This pinion and a brass wheel together form the first compound gear of a servo. Heights are from the brass bush face that it runs on.
- It turns on a fixed, greased 2 mm hardened pin at up to 2,740 rpm.
- The brass wheel is 1.0 mm thick and has 50 teeth. It must sit 0.1 to 1.1 mm up and be fixed without play; its hole will be broached to suit this part.
- It drives a steel wheel of 49 teeth, module 0.3, 20 degrees, profile shift -0.5, with its axis 9 mm away and its teeth from 1.55 to 3.05 mm.
- A thrust washer lies above, at 3.3 mm.
- Torque at stall: 34 mN m.
- The maker can't grind or hone so small a bore. 30,000 a year.

Eleven teeth at module 0.3 give the 9 mm centres with the 49-tooth wheel. A shift of +0.5 matches that wheel and keeps the roots from being undercut. The tooth force is 34 / 1.65 = 21 N, on a root only 2.85 mm across round a 2 mm pin. That leaves a wall of 0.4 mm, so the part is steel, hobbed and case-hardened.

The brass wheel lies right beside the teeth, where a hob would cut into it, so the pinion is made separately. Over its lowest 1.1 mm the teeth are turned down from 4.2 to 3.6 mm. This stub is pressed into the wheel, which turns it by the stub's own teeth, and the step above seats the wheel. The stub stands 0.1 mm proud, so the wheel never rubs on the bush.

The bore is reamed to 2.03 mm before hardening, which leaves running play after the press closes it slightly. The length of 3.2 mm leaves 0.1 mm under the washer.

CAD program (CadQuery, mm):

```python
"""First pinion."""

import math
import cadquery as cq

MESH_2 = (0.3, 11, 49, 0.5, 0.06)
PRESSURE_ANGLE, TOOTH_BREAK, BORE_BREAK = 20, 0.15, 0.1
ROOT_BLEND = 0.35  # in modules
PIN_BORE = 2.03  # a running fit in the pinions once their wheels are pressed on; reamed before hardening: too small to grind or hone
PINION_1_LENGTH = 3.2
WHEEL_1_WIDTH = 1
STUB_1 = (3.6, 2.8, 0.04)
STUB_PROUD = 0.1


def turned(outline):
    """A solid of revolution about z through (diameter, z) points."""
    return (
        cq.Workplane("XZ")
        .polyline([(d / 2, z) for d, z in outline])
        .close()
        .revolve(360, (0, 0, 0), (0, 1, 0))
    )


def pinion_of(mesh):
    return dict(module=mesh[0], teeth=mesh[1], shift=mesh[3], pressure_angle=PRESSURE_ANGLE, backlash=0)


def outside(gear):
    return gear["module"] * (gear["teeth"] + 2 + 2 * gear["shift"])


def toothed(module, teeth, shift, pressure_angle, backlash):
    """Involute teeth, the first on +x. They run a little past the blank, which gives the tips."""
    angle, pitch = math.radians(pressure_angle), module * teeth / 2
    base, root, tip = pitch * math.cos(angle), pitch + module * (shift - 1.25), pitch + module * (shift + 1.05)
    involute = lambda a: math.tan(a) - a
    half = lambda r: (module * (math.pi / 2 + 2 * shift * math.tan(angle)) - backlash) / (2 * pitch) + involute(angle) - involute(math.acos(min(base / r, 1)))
    point = lambda r, a: (r * math.cos(a), r * math.sin(a))
    blend, step = ROOT_BLEND * module, 2 * math.pi / teeth
    start, foot = max(base, root + blend), half(root + blend) + 0.8 * blend / root
    profile = cq.Workplane("XY").moveTo(*point(root, -foot))
    for k in range(teeth):
        flank = lambda r, side: point(r, k * step + side * half(r))
        fillet = lambda side: point(root + 0.3 * blend, k * step + side * (foot - 0.5 * blend / root))
        # up one flank
        profile = profile.threePointArc(fillet(-1), flank(root + blend, -1))
        if start > root + blend:
            profile = profile.lineTo(*flank(start, -1))
        profile = profile.threePointArc(flank((start + tip) / 2, -1), flank(tip, -1))
        # over the tip and down the other
        profile = profile.threePointArc(point(tip, k * step), flank(tip, 1))
        profile = profile.threePointArc(flank((start + tip) / 2, 1), flank(start, 1))
        if start > root + blend:
            profile = profile.lineTo(*flank(root + blend, 1))
        profile = profile.threePointArc(fillet(1), point(root, k * step + foot))
        # along the root to the next tooth
        profile = profile.threePointArc(point(root, (k + 0.5) * step), point(root, (k + 1) * step - foot))
    return profile.close()


gear = pinion_of(MESH_2)
length = PINION_1_LENGTH
bore = PIN_BORE
stub = STUB_1
stub_length = WHEEL_1_WIDTH + STUB_PROUD

d, c, b = outside(gear), TOOTH_BREAK, BORE_BREAK
foot = [(stub[0] - 2 * c, 0), (stub[0], c), (stub[0], stub_length), (d, stub_length)]
blank = turned([(bore, 0), *foot, (d, length - c), (d - 2 * c, length), (bore + 2 * b, length), (bore, length - b)])

result = blank.intersect(toothed(**gear).extrude(length))
```
